Spur wheel for the wrist drives of a robot: two per machine, 3,000 a year. It takes the motor's torque to a pinion shaft at about 2.5 to 1.

Mating pinion: 15 teeth, module 0.8, profile shift +0.3, 20.8 mm between centres. Take the end face of the shaft's bearing as datum. The pinion's teeth lie 7 to 17 mm in front of it. A fixed nut with a hexagonal opening, 24.2 mm across flats, fills the first 6 mm, and the wheel has to reach through it to press on the bearing's inner ring, 21 across.

The shaft is 12 mm there and ends 15.5 from the datum, with a 4 × 4 × 12 key. An M5 end screw with an 18 mm washer clamps the wheel. Peak torque on the wheel is 4.4 N m at up to 2,400 rpm, both ways, in grease.

20.8 mm between centres at module 0.8 makes 52 teeth in all, so this wheel has 37, a ratio of 2.47. The pinion's +0.3 shift is answered by −0.3 here, which keeps the centre distance.

The teeth are 8 mm wide and lie 8 to 16 mm from the bearing, inside the pinion's width and 2 mm clear of the nut. At peak they carry 4.4 / 0.0148 = 297 N, light for 16MnCr5. Hardening is for wear over many reversals. The piece is turned, broached, hobbed, case-hardened and ground in the bore.

A hub of 20 diameter reaches through the nut with 2.1 mm to each flat and presses on the inner ring. Total length is 16, half a millimetre past the shaft's end, so the washer clamps the wheel and not the shaft. The keyway leaves 2.2 mm of hub above it.

The part in CadQuery (millimetres):

```python
"""Wrist wheel. z = 0 is the toothed end, under the washer; the hub meets the bearing, the brief's datum, at z = 16."""

import math
import cadquery as cq

MODULE = 0.8
TEETH = 37
SHIFT = -0.3
THINNED = 0.05  # the share of the module that comes off each tooth
TIP = round(MODULE * (TEETH + 2 + 2 * SHIFT), 2)

WHEEL_W = 8
WRIST_WHEEL_L = 16
WHEEL_SEAT = 12
WHEEL_KEY = 4
KEYWAY_TOP = WHEEL_SEAT / 2 + 1.8  # from the axis to the top of the hub's keyway, DIN 6885
HUB = 20
EDGE = 0.3


def polar(radius, angle):
    return (radius * math.cos(math.radians(angle)), radius * math.sin(math.radians(angle)))


def half_tooth(radius):
    """Half the angle, in degrees, that a tooth of 20 degrees pressure angle fills at a radius."""
    pressure, involute = math.radians(20), lambda a: math.tan(a) - a
    base = MODULE * TEETH / 2 * math.cos(pressure)
    at_pitch = (math.pi / 2 + 2 * SHIFT * math.tan(pressure) - THINNED) / TEETH
    return math.degrees(at_pitch + involute(pressure) - involute(math.acos(min(base / radius, 1))))


def toothed_prism(length):
    """The outline of the involute teeth, extruded from z = 0."""
    root, outer = TIP / 2 - 2.25 * MODULE, TIP / 2 + 0.02
    radii = [root, root + 0.55 * (outer - root), outer]
    flanks = [
        [polar(r, 360 / TEETH * k + side * half_tooth(r)) for r in radii[::-side]]
        for k in range(TEETH)
        for side in (-1, 1)
    ]
    outline = cq.Workplane("XY").moveTo(*flanks[-1][-1])
    for start, middle, end in flanks:
        outline = outline.lineTo(*start).threePointArc(middle, end)
    return outline.close().extrude(length)


blank = (
    cq.Workplane("XY")
    .circle(TIP / 2)
    .extrude(WHEEL_W)
    .edges(">Z")
    .chamfer(EDGE)
    .faces(">Z")
    .workplane()
    .circle(HUB / 2)
    .extrude(WRIST_WHEEL_L - WHEEL_W)
    .faces(">Z")
    .workplane()
    .hole(WHEEL_SEAT)
    .faces("<Z or >Z")
    .edges()
    .chamfer(EDGE)
)

keyway = cq.Workplane("XY", origin=(0, 0, -1)).box(
    KEYWAY_TOP, WHEEL_KEY, WRIST_WHEEL_L + 2, centered=(False, True, False)
)

result = blank.intersect(toothed_prism(WRIST_WHEEL_L)).cut(keyway)
```
